If a robot's brake is released while its motors are off, its upright spindle can fall. This part, at the spindle's upper end, lands on a rubber buffer and ends the fall.

- Spindle: 25 mm, stepped down at the top to a neck with an M22 x 1.5 thread, 12 mm long, above a flat shoulder.
- Falling mass: 21.7 kg with the payload, from up to 430 mm.
- Buffer: 40 mm outside, 27 inside, 5 mm thick, on a fixed seat round the spindle.
- On the way down the part enters a fixed opening of 46 mm.
- It must not work loose as the spindle turns and reverses, and it must come off for service.
- When raised it is in view above the robot's cover, in dry indoor air.
- 500 a year.

The fall brings 21.7 × 9.81 × 0.43 = 92 J. If the rubber stops it within 3 mm, the mean force is about 30 kN. Rubber pushes back harder the further it is pressed, so the peak is at least twice that, about 61 kN. A plain clamp ring with an M4 screw at 4 kN would grip with 2π × 4 × 0.15 = 3.8 kN at best, and slip. So the neck's thread carries the load, and the collar has M22 x 1.5 through its full 12 mm. With half that cylinder in shear, 61 kN gives about 160 MPa, which cold-drawn free-cutting bar, good for a little over 200 in shear, still takes.

The clamp locks the thread, and it must also keep the slit collar from spreading off it. The thread's flanks lean 30°, so at 61 kN they pull the slit open with up to 61 × tan 30° / 2π = 5.6 kN. A screw at 4 kN falls 1.6 kN short, so this one is of class 12.9, tightened to about 6.5 kN. A 1.5 mm slit through one side and an M4 screw across it close the collar on the neck. The screw's head sits in a recess and stands about 1.4 mm out of the rim.

In a free fall, though, the buffer can't keep the peak to 61 kN. It has 3.4 cm³ of rubber, which takes up about 4 J/cm³ when pressed from 5 mm to 2, so some 14 J of the 92. The rest lands almost hard, well above the 6.5 × 2π / tan 30° = 71 kN at which the flanks overcome the screw. Alone, the collar doesn't safely end a free fall from 430 mm, so the fall has to be slowed: the drive's designer is asked to short the spindle's motor through a resistor whenever the power is off, and to size it so that the spindle sinks at 0.5 m/s or less. That leaves 21.7 × 0.5² / 2 = 2.7 J, which the rubber can take.

At 38 mm outside, the collar lands within the buffer's 40 mm and passes the opening with 4 mm to spare, or 2.6 at the screw's head. It is turned and tapped from free-cutting bar, then cross-drilled and slit. Nickel keeps it clean where it shows.

CAD program (build123d, mm):

```python
"""Top collar. Its thread holds a falling spindle; the clamp screw locks it and keeps the slit from spreading."""

import math
from build123d import *

CLEAR = {3: 3.4, 4: 4.5, 5: 5.5, 6: 6.6, 8: 9, 10: 10.5, 12: 12.5}
COUNTERBORE = {4: 7.5, 5: 9, 6: 11, 8: 14}
LEAD_IN = 0.5
TOP_THREAD = 22
COLLAR_D = 38
COLLAR_H = 12
COLLAR_SLIT = 1.5
COLLAR_SEAT = 6
COLLAR_SCREW_YS = (15.5, 14.5)  # from the axis to the screw: the second is this collar's, the first another's on the same spindle
DOWN = (Align.CENTER, Align.CENTER, Align.MAX)
FLIP = Rot(180, 0, 0)


def bore(d, depth):
    Cylinder(d / 2, depth, align=DOWN, mode=Mode.SUBTRACT)


def broken(corners):
    """A closed profile of (r, z) or (r, z, chamfer) corners, with the chamfers cut."""
    points = []
    for k, (r, z, *size) in enumerate(corners):
        for other in (corners[k - 1], corners[(k + 1) % len(corners)]) if size else ():
            share = size[0] / math.dist((r, z), other[:2])
            points.append((r + (other[0] - r) * share, z + (other[1] - z) * share))
        if not size:
            points.append((r, z))
    return points


def half_section(corners):
    with BuildSketch(Plane.XZ) as section:
        with BuildLine():
            Polyline(*broken(corners), close=True)
        make_face()
    return section.sketch


COLLAR_RIM = [(COLLAR_D / 2, 0, LEAD_IN), (COLLAR_D / 2, COLLAR_H, LEAD_IN)]
TOP_COLLAR_SECTION = [(TOP_THREAD / 2, 0), *COLLAR_RIM, (TOP_THREAD / 2, COLLAR_H)]
COLLAR_SCREWS = [Pos(COLLAR_SEAT, y, COLLAR_H / 2) * Rot(0, 90, 0) for y in COLLAR_SCREW_YS]
section = TOP_COLLAR_SECTION
screw = COLLAR_SCREWS[1]  # M4, class 12.9, tightened to 6.5 kN against the spread of the thread's flanks

with BuildPart() as collar:
    revolve(half_section(section), Axis.Z)
    Box(COLLAR_SLIT, COLLAR_D, COLLAR_H, align=(Align.CENTER, Align.MIN, Align.MIN), mode=Mode.SUBTRACT)
    with Locations(screw):
        bore(CLEAR[4], COLLAR_SEAT)
        bore(4, COLLAR_D)
    with Locations(screw * FLIP):
        bore(COUNTERBORE[4], COLLAR_D)

result = collar.part
```
